Design the insulating end piece between a stator core and the ends of its twelve coils. The core's end face is height 0.

- Core: 24 mm bore; twelve teeth 3 mm wide, the first at 15°; slots with 1.8 mm mouths, from 12.7 to 16.8 mm radius.
- Two 1.6 mm holes in the core, on a 38.6 mm circle at 45° and 225°, are free for locating.
- Outside, the core is 37.5 mm square. Its corners at 135° and 315° are hollowed for mounting bolts, to 18.0 mm from the axis; those at 45° and 225° hold 4 mm tie sleeves on a 48 mm circle.
- Film 0.2 mm thick lines each slot and stands 0.9 mm out of the core.
- Each coil is wound in place by a needle: 66 turns of 0.236 mm wire, between 12.9 and 16.6 mm radius. Over its end it is 1.8 mm thick from 16.6 in to 15.4 mm radius, then tapers to 1.1 mm at 12.9.
- Resin is later moulded over everything, up to height 4.4.
- Coils reach about 125 °C on a 200 V class supply.
- 100,000 a year.

The piece must insulate, guide wire at speed and survive hot coils, so it is moulded in PBT-GF30 V0. The glass fibre keeps thin walls stiff under the wire's pull.

Its plate is 1.1 mm thick and repeats the core's slots. The film's ends stand inside those slots, 0.2 mm below the plate's top, where the wire can't catch them.

Each tooth has a post on the bore side, 2.4 mm high, and a wall outside, 2.7 mm high, 0.8 thick and 4.4 wide. They leave 3.7 mm between them for the coil. The coil's top lies at 2.9 beside the wall, 0.2 mm above it, and slopes down to 2.2 at the post, slightly below the post's top.

Two 1.55 mm pegs, 2 mm long and chamfered, enter the core's holes. Ears on the round plate carry them. Posts and walls all rise from one face, so a plain two-part mould makes the piece.

The model, in build123d:

```python
"""Front coil former."""

import math
from build123d import *

FRAME = 40
RELIEF_AT, RELIEF_R, RELIEF_FLARE = 12.3, 5.5, 3  # room for the mounting bolts and their key
TIE_ANGLES = (45, 225)
SLEEVE_D = 4
LEAD_IN = 0.3
SKIN = 1.25
TEETH, FIRST_TOOTH = 12, 15
BORE_D = 24
SLOT_MOUTH = 1.8
SHOE_AT, YOKE_AT, TOOTH_W, SLOT_CORNER, SLOT_APEX = 12.7, 16.8, 3, 0.4, 3
LINER_T = 0.2
FORMER_D, FORMER_T, FORMER_POST_H = 36.4, 1.1, 2.4
FRONT_WALL = (0.8, 4.4, 2.7)
PEG_CIRCLE, PEG_HOLE, PEG_PLAY, PEG_L, PEG_EAR = 38.6, 1.6, 0.05, 2, 3.2  # two holes line up the sheets, then locate the formers


def tan(angle):
    return math.tan(math.radians(angle))


def cos(angle):
    return math.cos(math.radians(angle))


def turn(points, angle):
    """Corners turned about the origin; a corner's radius stays with it."""
    c, s = math.cos(math.radians(angle)), math.sin(math.radians(angle))
    return [(x * c - y * s, x * s + y * c, *rest) for x, y, *rest in points]


def around(diameter, angles):
    return [turn([(diameter / 2, 0)], a)[0] for a in angles]


def mirrored(points):
    """Corners above the x axis, preceded by their mirror images below it."""
    return [(x, -y, *rest) for x, y, *rest in points[::-1]] + points


def outline(corners, plane=Plane.XY):
    """A sketch from corners (x, y) or (x, y, radius)."""
    with BuildSketch(plane) as sketch:
        with BuildLine():
            Polyline(*[c[:2] for c in corners], close=True)
        make_face()
        for x, y, radius in (c for c in corners if len(c) > 2):
            fillet(sketch.vertices().sort_by_distance((x, y, 0))[0], radius)
    return sketch.sketch


def level(z):
    return Plane.XY.offset(z)


def relief_corners(grow, edge, lip):
    """The relief in the lower right corner of a frame grown by grow, out to the given edge."""
    inner = RELIEF_AT + grow / (math.cos(math.radians(RELIEF_FLARE)) + math.sin(math.radians(RELIEF_FLARE)))
    mouth = inner - (edge - inner) * tan(RELIEF_FLARE)
    return [(mouth, -edge, *lip), (inner, -inner, RELIEF_R - grow), (edge, -mouth, *lip)]


def circles(places, diameter, z):
    with BuildSketch(level(z)) as sketch:
        with Locations(*places):
            Circle(diameter / 2)
    return sketch.sketch


HALF_SLOT = 180 / TEETH
CORE_HALF = FRAME / 2 - SKIN
TIE_CORNER = [(CORE_HALF, CORE_HALF - SLEEVE_D / 2), (CORE_HALF - SLEEVE_D / 2, CORE_HALF)]
CORE_OUTSIDE = [c for a in (0, 180) for c in turn(relief_corners(-SKIN, CORE_HALF, [0.5]) + TIE_CORNER, a)]
PEGS = around(PEG_CIRCLE, TIE_ANGLES)
COIL_IN, COIL_OUT = SHOE_AT + LINER_T, YOKE_AT - LINER_T


def beside_tooth(radius, gap):
    """From a tooth's middle to the edge of a gap that runs along the middle of the slot."""
    return radius * tan(HALF_SLOT) - gap / 2 / cos(HALF_SLOT)


def slot_wall(inset=0, lip=0):
    """The wall of the slot that lies along x, from one shoe's tip round to the other's."""
    shoe, flank, floor, corner = SHOE_AT + inset, TOOTH_W / 2 + inset, YOKE_AT - inset, SLOT_CORNER - inset
    wall = mirrored(turn([(floor, -flank, corner), (shoe, -flank, corner), (shoe, -beside_tooth(SHOE_AT, SLOT_MOUTH) - lip)], HALF_SLOT))
    return [*wall[:3], (floor / cos(HALF_SLOT), 0, SLOT_APEX - inset), *wall[3:]]


SLOT = [(BORE_D / 2 - 1, -SLOT_MOUTH / 2), *slot_wall(), (BORE_D / 2 - 1, SLOT_MOUTH / 2)]


def bore_and_slots(slot=SLOT, z=0):
    with BuildSketch(level(z)) as sketch:
        Circle(BORE_D / 2)
        with PolarLocations(0, TEETH, FIRST_TOOTH - HALF_SLOT):
            add(outline(slot))
    return sketch.sketch


def former_plate(z=0):
    """A coil former's outline, with an ear round each peg."""
    with BuildSketch(level(z)) as sketch:
        Circle(FORMER_D / 2)
        SlotCenterToCenter(PEG_CIRCLE, PEG_EAR, rotation=TIE_ANGLES[0])
        add(outline(CORE_OUTSIDE), mode=Mode.INTERSECT)
    return sketch.sketch


def former_flanges(wall, way):
    """The post and the wall on each tooth, which hold the coil's end between them and shut the liners in."""
    thick, wide, high = wall
    with BuildPart() as flanges:
        with BuildSketch(level(way * FORMER_T)):
            with PolarLocations(0, TEETH, FIRST_TOOTH):
                add(outline(mirrored([(radius, beside_tooth(radius, SLOT_MOUTH)) for radius in (COIL_IN, BORE_D / 2 - 1)])))
            Circle(BORE_D / 2, mode=Mode.SUBTRACT)
        extrude(amount=way * (FORMER_POST_H - FORMER_T))
        with BuildSketch(level(way * FORMER_T)):
            with PolarLocations(COIL_OUT + thick / 2, TEETH, FIRST_TOOTH):
                Rectangle(thick, wide)
        extrude(amount=way * (high - FORMER_T))
    return flanges.part


wall = FRONT_WALL
way = 1

with BuildPart() as former:
    extrude(former_plate(), way * FORMER_T)
    extrude(bore_and_slots(), way * FORMER_T, mode=Mode.SUBTRACT)
    add(former_flanges(wall, way))
    extrude(circles(PEGS, PEG_HOLE - PEG_PLAY, 0), -way * PEG_L)
    chamfer(former.edges().group_by(Axis.Z)[0 if way > 0 else -1], LEAD_IN)

result = former.part
```
